A tote fork has to bolt onto a robot's tool flange, and your plate is the joint between them. Datum: centre of the flange's face, x across, z up.

The flange is 125 mm across and has a 63 mm pilot, 6 mm deep, six M10 threads on a 100 mm circle starting on the x axis, and an 8 mm dowel that stands 8 mm proud at x 0, z +50.

On the other side, 10 mm from the flange's face, two upright steel webs are welded on. Each is 5 mm thick and 56 mm high, centred at x ±28.

A hard stop tilts the joint with 400 N m. Mechanics swap the fork with an ordinary hexagon key. It works indoors. We need 1,500 a year.

The webs are welded on, so the plate is S235, which welds readily. Spigot and faces are round and must run true to each other, so it is turned, then drilled. The fork is painted after welding, with the mating faces masked.

The disc matches the flange's 125 mm and is 10 mm thick, which also lets the dowel's hole stay blind: 8.5 mm deep for a pin 8 mm proud. The hole is 8.2 mm wide, since the spigot centres the plate and the dowel only sets its angle.

The spigot measures 62.96 mm and is 5 mm long, 1 mm short of the pilot's floor, so the faces bear. Six 11 mm holes take the M10 screws. The tilting moment pulls the worst one with 4 × 400/(6 × 0.1) = 2.7 kN. The screw heads stay 7 mm clear of the webs, so a key reaches all of them.

The 40 mm centre bore stays inside the webs, which land fully on metal.

CAD program (OpenSCAD, mm):

```openscad
// Fork plate. z = 0 is the spigot's end, and the flange's face lies at z = 5. Here z points away from the flange and y points down, so the dowel's hole is at y = -50.

$fn = 180;

LEAD_IN = 0.5;
PLAY = 0.04;
CLEAR_10 = 11;  // clearance hole for M10
FLANGE_D = 125;
FLANGE_CIRCLE = 100;
FLANGE_PILOT = 63;
FLANGE_DOWEL = 8;
FORK_PLATE_T = 10;
SPIGOT_T = 5;
BORE_D = 40;
DOWEL_DEPTH = 8.5;
eps = 1;

// A body of revolution with a lead-in on each edge that stands out.
module blank() {
    spigot_r = (FLANGE_PILOT - PLAY) / 2;
    plate_r = FLANGE_D / 2;
    bore_r = BORE_D / 2;
    top = SPIGOT_T + FORK_PLATE_T;

    rotate_extrude()
        polygon([
            // outside
            [spigot_r - LEAD_IN, 0],
            [spigot_r, LEAD_IN],
            [spigot_r, SPIGOT_T],
            [plate_r - LEAD_IN, SPIGOT_T],
            [plate_r, SPIGOT_T + LEAD_IN],
            [plate_r, top - LEAD_IN],
            [plate_r - LEAD_IN, top],
            // bore
            [bore_r + LEAD_IN, top],
            [bore_r, top - LEAD_IN],
            [bore_r, LEAD_IN],
            [bore_r + LEAD_IN, 0]
        ]);
}

module screw_holes() {
    for (k = [0 : 5])
        rotate([0, 0, 60 * k])
            translate([FLANGE_CIRCLE / 2, 0, SPIGOT_T - eps])
                cylinder(d = CLEAR_10, h = FORK_PLATE_T + 2 * eps);
}

module dowel_hole() {
    translate([0, -FLANGE_CIRCLE / 2, SPIGOT_T - eps])
        cylinder(d = FLANGE_DOWEL + 0.2, h = DOWEL_DEPTH + eps);
}

difference() {
    blank();
    screw_holes();
    dowel_hole();
}
```
